Two rubber-tyred rollers steady a mixer's bowl from behind. Each turns in a small channel bracket, and this piece joins the bracket to the column's flat front plate. One design must serve both sides.

Datum: the point on the column plate level with the roller's axis. Two M6 threads lie 30 mm above and below it. The column plate ends 35 mm outward of this line. The bracket's end is 30 mm high, centred on the datum, and reaches 24.2 mm outward and 13 mm inward. The roller's axis stands about 39 mm out from the column.

The roller touches the bowl 31 degrees off the fore-and-aft line and must be adjustable against it by at least 2 mm either way. It takes up to 1,150 N from the bowl. Flour and wet wiping. 600 a year.

Moving the roller sideways also moves it toward the bowl, by sin 31° of the shift. So plain horizontal slots do the adjusting, with no extra slide or screw. Each slot is 18 mm long and 6.6 mm wide. An M6 bolt has 6 mm either way in it, which moves the roller 3.1 mm against the bowl.

The foot is a rectangle of 4 mm S235, laser cut, 56.4 mm wide and 82 mm high with 5 mm corners. It reaches 4 mm past the bracket's outer face, enough for a fillet weld, and at full shift it still ends 1 mm inside the column plate's edge. Because it is symmetrical, it fits either side.

The slots' centre lines lie 15 mm above and below the bracket, so washers clear the weld. Of the 1,150 N, 592 N tries to slide the foot, and the two bolts' clamping holds it. Foot and bracket are powder coated together after welding.

The model, in CadQuery:

```python
"""Roller foot."""

from math import radians, sin
import cadquery as cq

BOWL_R = 217
ROLLER_D = 40
ROLLER_ANGLE = 31
TYRE_SQUEEZE = 0.5  # set by shifting the foot along its slots
ROLLER_Y = (BOWL_R + ROLLER_D / 2 - TYRE_SQUEEZE) * sin(radians(ROLLER_ANGLE))
BRACKET_Y = 146
ROLLER_FOOT_T = 4
ROLLER_BOLTS = 60

foot = (
    cq.Workplane("XY")
    .box(
        2 * (BRACKET_Y - ROLLER_Y) + 8,
        ROLLER_BOLTS + 22,
        ROLLER_FOOT_T,
        centered=(True, True, False),
    )
    .edges("|Z")
    .fillet(5)
    .faces(">Z")
    .workplane(origin=(0, 0, ROLLER_FOOT_T))
    .rarray(1, ROLLER_BOLTS, 1, 2)
    .slot2D(18, 6.6)
    .cutThruAll()
)

result = foot
```
